One of two posts that carry the trays and head of a delivery robot. It leans back 10.5°. Datum: its middle line where that meets the frame plate's top. All neighbours bear on its inner face, the rails through the 2 mm liner; only the cable's three adhesive clips sit on its front.

- Steel foot: M6 at heights 28 and 66, x −11 ± 14; 5 mm dowels at height 47, x −11 ± 20. The foot carries all load.
- Tray rails: level M5 pairs, ±16.7 about the middle line, at heights 200.5, 380.5, 470.5, 560.5 and 740.5.
- Crossbeam: M5 at 926 and 946 along the line, ±15 across.
- Liner: M5 at 164 and 891 along the line, 16 ahead of it.

Room inside the cover: 27 deep and 95 fore and aft, shared with a 5 mm cable in front. Dishes load it with 200 N, 133 mm behind the foot. Someone may push the head sideways with 50 N, half of it on this post. All screws come from the inner side. 3,000 a year.

The section is the same all the way up and every thread is on one face, so an extrusion fits: 60 × 20 mm in 6063, with two hollows. The inner wall is 7 mm thick, enough for M5 and M6 threads without nuts. The other walls are 3.5.

The 60 mm side lies fore and aft, where the dishes bend it: 200 N × 133 mm = 27 N m, about 4 MPa at the drilled section. Sideways it is softer. As a free cantilever, 25 N at the top moves it about 2.5 mm, and the crossbeam reduces that.

The lower end is mitred to the lean and stops 1 mm above the frame plate, so that the foot alone carries it. Two dowel holes in the foot area fix the angle, which screws in clearance holes would not. At 60 mm it leaves room in front for the cable.

CAD program (CadQuery, mm):

```python
"""Left upright, drawn without its lean: x (u) runs forward, y outward from the inner face, z (w) up along the post.

Its middle line meets the frame plate's top at (-6, 0, 1.1).
"""

import math
import cadquery as cq

FRAME_Z, FRAME_T = 195, 5
FRAME_TOP = FRAME_Z + FRAME_T
LEAN = 10.5
ROOT_X = 143
PILLAR = cq.Location((ROOT_X, 0, FRAME_TOP), (0, 1, 0), -LEAN)
LINER_SCREWS = [(10, 165), (10, 892)]
UPRIGHT_U, UPRIGHT_W, UPRIGHT_T, UPRIGHT_L = -6, 60, 20, 958
UPRIGHT_WALL, UPRIGHT_LAND = 3.5, 7  # the thick inner wall carries the threads
FOOT_LEG_HOLES = [(y, z) for y in (14, -14) for z in (28, 66)]
DOWEL_D = 5
FOOT_DOWELS = [(y, 47) for y in (20, -20)]
FOOT_X, MITRE_GAP = 126, 1
HEAD_W = 908
BEAM_SCREWS = [(UPRIGHT_U + du, w) for du in (15, -15) for w in (19, 39)]
TRAY_Z, TRAY_PITCH, TRAYS = 383, 180, 4  # underside of the lowest tray's floor
LEVELS = [TRAY_Z + k * TRAY_PITCH for k in range(TRAYS)]
STATIONS = [*LEVELS, TRAY_Z + 1.5 * TRAY_PITCH]  # the last serves the three-tray layout
RAIL_ROW = 17.5


def tan(degrees):
    return math.tan(math.radians(degrees))


def pillar_x(z):
    return ROOT_X - (z - FRAME_TOP) * tan(LEAN)


def on_pillar(x, z):
    """u and w of a point given by x and z."""
    u, _, w = (PILLAR.inverse * cq.Location((x, 0, z))).toTuple()[0]
    return u, w


def station(level):
    """x of the upright's middle on the rail of one level."""
    return pillar_x(level + RAIL_ROW) + UPRIGHT_U


def rail_screws(level):
    """x and z of the two screws that hold a rail at one level."""
    return [(station(level) + k * RAIL_PITCH, level + RAIL_ROW) for k in (1, -1)]


RAIL_PITCH = TRAY_PITCH / 2 * tan(LEAN)  # the pillar steps back by two holes from level to level
UPRIGHT_DOWELS = [on_pillar(FOOT_X + y, FRAME_TOP + z) for y, z in FOOT_DOWELS]
STATION_HOLES = [on_pillar(*p) for level in STATIONS for p in rail_screws(level)]
UPRIGHT_TAPS = {
    6: [on_pillar(FOOT_X + y, FRAME_TOP + z) for y, z in FOOT_LEG_HOLES],
    5: STATION_HOLES + LINER_SCREWS + [(u, HEAD_W + w) for u, w in BEAM_SCREWS],
}


def upright_extrusion(length):
    """The extrusion, with two voids; its inner face lies on y = 0."""
    void = (UPRIGHT_W - 3 * UPRIGHT_WALL) / 2
    void_t = UPRIGHT_T - UPRIGHT_LAND - UPRIGHT_WALL
    voids = (
        cq.Workplane("XY")
        .center(0, UPRIGHT_LAND + void_t / 2)
        .rarray(void + UPRIGHT_WALL, 1, 2, 1)
        .rect(void, void_t)
        .extrude(length)
        .edges("|Z")
        .fillet(1.5)
    )
    return (
        cq.Workplane("XY")
        .center(0, UPRIGHT_T / 2)
        .rect(UPRIGHT_W, UPRIGHT_T)
        .extrude(length)
        .edges("|Z")
        .fillet(2.5)
        .cut(voids)
    )


def make_left_upright():
    upright = upright_extrusion(UPRIGHT_L + 20).translate((UPRIGHT_U, 0, -20))

    # mitred clear of the frame plate: the foot carries it
    below = (
        cq.Workplane("XY", origin=(0, 0, MITRE_GAP))
        .rect(200, 200)
        .extrude(-60)
        .rotate((0, 0, 0), (0, 1, 0), LEAN)
    )
    upright = upright.cut(below)

    for d, points in (*UPRIGHT_TAPS.items(), (DOWEL_D, UPRIGHT_DOWELS)):
        bores = cq.Workplane("XZ").pushPoints(points).circle(d / 2).extrude(-(UPRIGHT_LAND + 1))
        upright = upright.cut(bores)
    return upright


result = make_left_upright()
```
